Two of these hold a tugger's bumper beam out in front of its frame, one on each side of the centreline. With x forward from the vehicle's rear face, y from the centreline and z from the ground, the surroundings are:

- Frame floor: underside at z 100, available from x 764 to 822.
- Bumper beam: 10 thick, centred at z 45, rear edge at x 937. It may be notched 5 deep.
- Tag reader: fills everything inside y 40, down to z 33.
- Castor: sweeps everything outside y 76.
- Scanner housing: underside at z 56, from x 872 forward.
- Ground clearance: at least 30.

If the vehicle runs into something, each piece takes 1,850 N rearward at z 45. The joints at both ends are permanent. Yearly need: 400.

The route is narrow: 36 mm between reader and castor, then under the scanner housing. A flat plate on edge suits it. I cut it from 8 mm S235 and centre it at y 59, which leaves 15 mm to the reader and 13 to the castor. There are no bends, only a laser outline and welds.

The outline starts 58 long under the floor, drops diagonally, and runs forward as an arm from z 35 to 52, so it passes 4 mm under the housing. Its tip reaches x 942 and sits in the beam's notch.

The load acts 55 below the floor, so the root sees 1,850 x 55 = 102 N m. Over 8 x 58² / 6 = 4,485 mm³ that is 23 MPa. The arm, 17 x 8, sees about 21 MPa from thrust and its 1.5 mm offset. Both turns are rounded at R20, which keeps a sharp inner corner out of the load path.

The part in build123d (millimetres):

```python
"""Bumper strut."""

from functools import cache
from build123d import *

SKIRT = 35
NOSE_Z = 52  # top of the arm
NICHE_X = 880
STRUT_TIP = 942
FRONT_X = (764, 872)
FLOOR_T = 8
FRONT_FLOOR_Z = 100
TAG_AT = (815, 33)


@cache
def make_bumper_strut():
    """From the frame floor, between tag reader and castor, and under the scanner housing.

    x and z are the vehicle's; y = 0 is the plate's own middle, which stands 59 to either side of the centreline."""
    with BuildPart() as strut:
        with BuildSketch(Plane.XZ) as outline:
            Polygon((FRONT_X[0], FRONT_FLOOR_Z), (FRONT_X[0], FRONT_FLOOR_Z - 20), (TAG_AT[0] + 10, SKIRT), (STRUT_TIP, SKIRT), (STRUT_TIP, NOSE_Z),
                    (NICHE_X - 10, NOSE_Z), (TAG_AT[0] + 7, FRONT_FLOOR_Z), align=None)
            fillet([outline.vertices().sort_by_distance(p)[0] for p in ((NICHE_X - 10, NOSE_Z), (TAG_AT[0] + 10, SKIRT))], 20)
        extrude(amount=FLOOR_T / 2, both=True)
    return strut.part


result = make_bumper_strut()
```
